- Lowest figure drum of a five-drum counter: ten figures, at least 2.8 mm high. It is fixed to a 2.96 mm spindle.
- Once a turn, within 36 degrees, it must turn a pinion by 120 degrees, and lock it the rest of the time.
- Pinion: axis 5.25 mm from the spindle, standing in the drum. From below: a star 3.8 mm across and 0.75 high with three slots 1.2 wide, then a three-sided cam up to 1.55, faces of 7.2 mm radius, corners at 2.7.
- The same moulding, bored to run free, serves the four drums above. There a nine-tooth pinion (module 0.5, 20 degrees, tip 5.5 mm, same centres) enters from below and must turn it 36 degrees per carry. Its carrier reaches 1.4 mm into the drum, between radii 2.7 and 7.1.
- Drum pitch is 4.43 mm, of which a carrier takes 0.6.
- A window stands 9.1 mm from the axis.
- Runs dry. 1,000 a year here, 5,000 mouldings in all.

All the gearing goes inside, so the outside is free for figures. The band is 17.8 mm across and 3.6 high, and gives each figure 5.6 mm of width. Ten ticks of 0.4 at its upper edge leave 3.2 clear.

A 0.8 mm web divides the inside:

- **Below:** 30 inner teeth. Nine pinion teeth turned 120 degrees move them by 36.
- **Above:** a ring of 14.5 mm bore, on which a cam face rests with 0.05 of play. A tapered finger, 1.6 long and 0.6 high, enters the star's slot. A 2.6 mm notch over it lets the cam's corner swing through.

The hub, 4.6 across and 3.8 long, stands 0.1 beyond the band at both ends, so the bands don't rub. Its bore is drilled to 2.9 and grips the spindle.

Acetal runs dry, and 5,000 mouldings a year pay for this detailed tool. A 1 mm hole takes a wire that sets the drums to zero.

The part in build123d (millimetres):

```python
"""Tenths drum. A band on a web. Under the web are the inner teeth; over it the locking ring, with the carry finger on +x and a notch above the finger."""

from math import acos, cos, degrees, pi, radians, sin, tan
from build123d import *

BREAK = 0.2
DRAFT = 0.5
DIGITS = 10
DRUM_D = 17.8
BAND_H = 3.6
DRUM_WEB = 0.8
TENTHS_BORE_D, DRUM_HUB_D, DRUM_HUB_L = 2.9, 4.6, 3.8
ALIGN_D, ALIGN_R, TICK_R, TICK_L = 1, 3.6, 0.25, 0.4  # the ticks leave 3.2 clear for the numerals
DIGIT = 360 / DIGITS
BAND_Z, BAND_TOP = (DRUM_HUB_L - BAND_H) / 2, (DRUM_HUB_L + BAND_H) / 2
WEB_Z, WEB_TOP = (DRUM_HUB_L - DRUM_WEB) / 2, (DRUM_HUB_L + DRUM_WEB) / 2
FINGER_L, FINGER_W, FINGER_H = 1.6, 1.1, 0.6  # it tapers, which keeps the pinion's speed nearly even
LOCK_D = 14.5
NOTCH_W = 2.6
NOTCH_R = 0.8
CARRY_M = 0.5
CARRY_PRESSURE = 20
DRUM_TEETH = 30
CARRY_BACKLASH = 0.1
DRUM_TIP_D = 14.6
DRUM_ROOT_D = 16.2
UP = (Align.CENTER, Align.CENTER, Align.MIN)
DOWN = (Align.CENTER, Align.CENTER, Align.MAX)


def polar(r, angle):
    return r * cos(radians(angle)), r * sin(radians(angle))


def rims(part, d):
    """The circular edges of that diameter."""
    return part.edges().filter_by(GeomType.CIRCLE).filter_by(lambda e: abs(2 * e.radius - d) < 1e-4)


def spur_tooth(teeth, tip_d, thinning):
    """One involute tooth of the carry gearing, on +x, reaching in to the axis."""
    pitch_r = CARRY_M * teeth / 2
    base_r = pitch_r * cos(radians(CARRY_PRESSURE))

    def involute(r):
        angle = acos(base_r / r)
        return tan(angle) - angle

    def flank(r):
        return polar(r, degrees((pi * CARRY_M / 2 - thinning) / 2 / pitch_r + involute(pitch_r) - involute(r)))

    foot, waist, tip = flank(base_r), flank((base_r + tip_d / 2) / 2), flank(tip_d / 2)
    with BuildSketch() as tooth:
        with BuildLine():
            Line((0, 0), foot)
            ThreePointArc(foot, waist, tip)
            mirror(about=Plane.XZ)
            ThreePointArc(tip, (tip_d / 2, 0), (tip[0], -tip[1]))
        make_face()
    return tooth.sketch


gap = spur_tooth(DRUM_TEETH, DRUM_ROOT_D, -CARRY_BACKLASH)
with BuildPart() as wheel:
    with Locations((0, 0, BAND_Z)):
        Cone(DRUM_D / 2, DRUM_D / 2 - BAND_H * tan(radians(DRAFT)), BAND_H, align=UP)
    with BuildSketch(Plane.XY.offset(WEB_Z)):
        Circle(DRUM_TIP_D / 2)
        with PolarLocations(0, DRUM_TEETH):
            add(gap)
    extrude(amount=-WEB_Z, mode=Mode.SUBTRACT)
    with BuildSketch(Plane.XY.offset(WEB_TOP)) as ring:
        Circle(LOCK_D / 2)
        with Locations((LOCK_D / 2, 0)):
            Ellipse(FINGER_L, FINGER_W / 2, mode=Mode.SUBTRACT)
        fillet(ring.vertices().group_by(Axis.X)[-1], BREAK)
    extrude(amount=FINGER_H, mode=Mode.SUBTRACT)
    with BuildSketch(Plane.XY.offset(WEB_TOP + FINGER_H)) as notched:
        Circle(LOCK_D / 2)
        RectangleRounded(DRUM_ROOT_D / 2, NOTCH_W, NOTCH_R, align=(Align.MIN, Align.CENTER))
        fillet(notched.vertices().group_by(Axis.X)[0], BREAK)
    extrude(amount=BAND_H, mode=Mode.SUBTRACT)
    Cylinder(DRUM_HUB_D / 2, DRUM_HUB_L, align=UP)
    fillet(rims(wheel, DRUM_HUB_D).sort_by(Axis.Z)[1:3], BREAK)
    # A short tick for each digit, at the band's upper edge
    with Locations((0, 0, BAND_TOP)), PolarLocations(DRUM_D / 2, DIGITS, DIGIT / 2):
        Cylinder(TICK_R, TICK_L, align=DOWN, mode=Mode.SUBTRACT)
    Hole(TENTHS_BORE_D / 2)
    chamfer(rims(wheel, TENTHS_BORE_D).sort_by(Axis.Z)[0], BREAK)
    with Locations((-ALIGN_R, 0)):
        Hole(ALIGN_D / 2)

result = wheel.part
```
